- Turns a gripper by a quarter turn: air pushes it to and fro in a bore, and it drives a pinion. 300 a year.
- Datum: on the bore's axis, beside the pinion's axis, piston at its starting end; in mm.
- Bore: 16 across. The pinion breaks into it from −8.8 to 8.8.
- Pinion: module 1, 17 teeth, 20° pressure angle, 10 wide, axis 12 from the bore's.
- Stops touch the piston's ends: one at −32, the other at 38.9.
- Air at up to 7 bar on either end, sometimes moist; the middle is open to the hall.
- One stroke each way in every 20 s, day and night. Seals must be trade sizes.

A quarter turn at the pinion's 8.5 mm pitch radius is 13.35 mm of stroke. The stops are 70.9 mm apart, so the piston is 57.5 mm long.

One piece is both piston and rack. It is turned to 15.95 mm, then flattened and toothed on one side; a separate rack would need screws in a 16 mm bore. Stainless 303 cuts freely and does not rust in moist air. At 7 bar the tooth carries 141 N, about 29 MPa by Lewis.

The pitch line lies 3.5 mm off the axis. Seven tooth gaps cover the stroke. Beyond them the flat drops 0.25 mm below the roots, so the cutter runs out freely.

The O-ring grooves sit at −28.5 and 22. Over the full stroke the nearer ring comes no closer than −15, so neither crosses the pinion's window and gets cut. The groove leaves 1.25 mm for a 1.5 mm cord, 17% squeeze.

The part in build123d (millimetres):

```python
"""Rack piston."""

import math
from build123d import *

LEAD = 0.5  # lead-in chamfer of bores and shaft ends
RACK_X, RACK_D, RACK_Y = -12, 16, (-32, 25.5)
MODULE = 1
PINION_TEETH = 17
BACKLASH = 0.08
PINION_R = MODULE * PINION_TEETH / 2
RACK_GAPS, RACK_SEALS = range(-5, 2), (-28.5, 22)  # each seal goes in from its own end, and neither crosses the pinion's window


def around(middle, size):
    return middle - size / 2, middle + size / 2


def mid(span):
    return (span[0] + span[1]) / 2


def length(span):
    return span[1] - span[0]


def block(xs, ys, zs, mode=Mode.ADD):
    with Locations((mid(xs), mid(ys), mid(zs))):
        Box(abs(length(xs)), abs(length(ys)), abs(length(zs)), mode=mode)


def outline_face(corners):
    """The face inside corners (u, v) or (u, v, radius)."""
    points, bends = [Vector(*c[:2]) for c in corners], []
    for before, here, after, corner in zip(points[-1:] + points, points, points[1:] + points[:1], corners):
        a, b = (before - here).normalized(), (after - here).normalized()
        radius, half = corner[2] if len(corner) > 2 else 0, math.acos(max(-1, a.dot(b))) / 2
        back = radius / math.tan(half)
        bends.append((here + a * back, radius and here + (a + b).normalized() * (radius / math.sin(half) - radius), here + b * back))
    edges = []
    for (start, crown, end), following in zip(bends, bends[1:] + bends[:1]):
        if (end - start).length > 1e-6:
            edges.append(Edge.make_three_point_arc(start, crown, end))
        if (following[0] - end).length > 1e-6:
            edges.append(Edge.make_line(end, following[0]))
    face = Face(Wire(edges))
    return face if face.normal_at().Z > 0 else -face


def outline(corners, mode=Mode.ADD):
    add(outline_face(corners), mode=mode)


def corners_of(us, vs, radius=0):
    return [(us[0], vs[0], radius), (us[1], vs[0], radius), (us[1], vs[1], radius), (us[0], vs[1], radius)]


def turned(profile, mode=Mode.ADD):
    """Revolves corners (diameter, z) or (diameter, z, radius) about Z."""
    revolve(Plane.XZ * outline_face([(c[0] / 2, *c[1:]) for c in profile]), Axis.Z, mode=mode)


def groove(root, zs):
    turned(corners_of((root, 2 * root), zs), Mode.SUBTRACT)


PRESSURE = math.radians(20)
RACK_FLAT = -RACK_X - PINION_R + MODULE
RACK_FLAT_Y, RACK_RELIEF = (-26, 13.5), RACK_FLAT - 2.5 * MODULE  # beyond the teeth the cutter runs out below their roots
RACK_GROOVE = (13.5, 2)  # for O-ring 13 x 1.5
RACK = [(RACK_D - 1.05, RACK_Y[0]), (RACK_D - 0.05, RACK_Y[0] + LEAD), (RACK_D - 0.05, RACK_Y[1] - LEAD), (RACK_D - 1.05, RACK_Y[1])]

d, (root, width) = RACK_D, RACK_GROOVE
line, gap = RACK_FLAT - MODULE, math.pi * MODULE / 4 + BACKLASH / 2
with BuildPart() as rack:
    turned([(0, RACK_Y[0]), *RACK, (0, RACK_Y[1])])
    for y in RACK_SEALS:
        groove(root, around(y, width))
    block((RACK_FLAT, d), around(0, 2 * d), RACK_FLAT_Y, Mode.SUBTRACT)
    for end, k in zip(RACK_FLAT_Y, (RACK_GAPS[0], RACK_GAPS[-1])):
        block((RACK_RELIEF, d), around(0, 2 * d), (end, k * math.pi * MODULE), Mode.SUBTRACT)
    with BuildSketch(Plane.XZ):
        for k in RACK_GAPS:
            outline([(line + h * MODULE, k * math.pi * MODULE + s * (gap + h * MODULE * math.tan(PRESSURE))) for h, s in ((1.2, -1), (-1.25, -1), (-1.25, 1), (1.2, 1))])
    extrude(amount=d, both=True, mode=Mode.SUBTRACT)

result = rack.part
```
